800 a year, two on each machine: the hard end stops for a carriage that runs along a 150 x 100 mm steel tube.

Measure from the tube's top face and its back face. A round polyurethane buffer, 25 mm across, comes along the tube with its axis 18 mm above the top and 21.5 mm behind the back. It must land fully on the stop, and pushes with up to 5 kN along the tube.

The tube's corner has an 8 mm radius. The carriage's guide blocks pass from 9.6 mm above the top and overhang the back face by 1 mm. The carriage plate passes 35 mm above the top, and a bracket under it passes 40 mm behind the back face. The side walls of the carriage's sheet hood hang past the plate's edges and pass 33 mm above the top. A cable tray is screwed to the back face from 62 mm below the top downwards. The tube is welded and powder coated as one piece.

Only the tube's back face is free for fixing, while the buffer arrives above the top. So the stop is an upright bar, welded low and reaching up: S235 flat, 20 mm thick along the tube, 35 mm deep and 89 mm tall.

It seats on the flat of the back face from 8 mm down, below the corner radius, to 58 mm, which leaves 4 mm to the tray. Above the seat I mill 5 mm off its front, so the guide blocks pass with 4 mm to spare.

What remains is a face from 5 to 35 mm behind the tube, up to 31 mm above its top. The buffer covers 9 to 34 mm and ends at 30.5 mm, so it lands whole. The carriage plate clears the bar by 4 mm, and the hood's lower edge by 2 mm.

At the top of the seat, 5 kN × 26 mm over 30 × 20² / 6 = 2,000 mm³ gives 65 MPa, well under the 225 of S235 at this thickness.

CAD program (build123d, mm):

```python
"""Beam stop."""

from build123d import *

CUT = Mode.SUBTRACT


def both(size, middle=0):
    return (middle - size, middle + size)


BEAM_R = 8
BEAM_STOP_T, BEAM_STOP_W, BEAM_STOP_Z, BEAM_STOP_RELIEF = 20, 35, (-58, 31), 5  # welded on the beam's back, and cut back where the blocks pass


def block(xs, ys, zs, mode=Mode.ADD):
    with Locations((sum(xs) / 2, sum(ys) / 2, sum(zs) / 2)):
        Box(*(abs(high - low) for low, high in (xs, ys, zs)), mode=mode)


with BuildPart() as stop:
    block(both(BEAM_STOP_T / 2), (0, BEAM_STOP_W), BEAM_STOP_Z)
    block(both(BEAM_STOP_T / 2), (0, BEAM_STOP_RELIEF), (-BEAM_R, BEAM_STOP_Z[1]), CUT)

result = stop.part
```
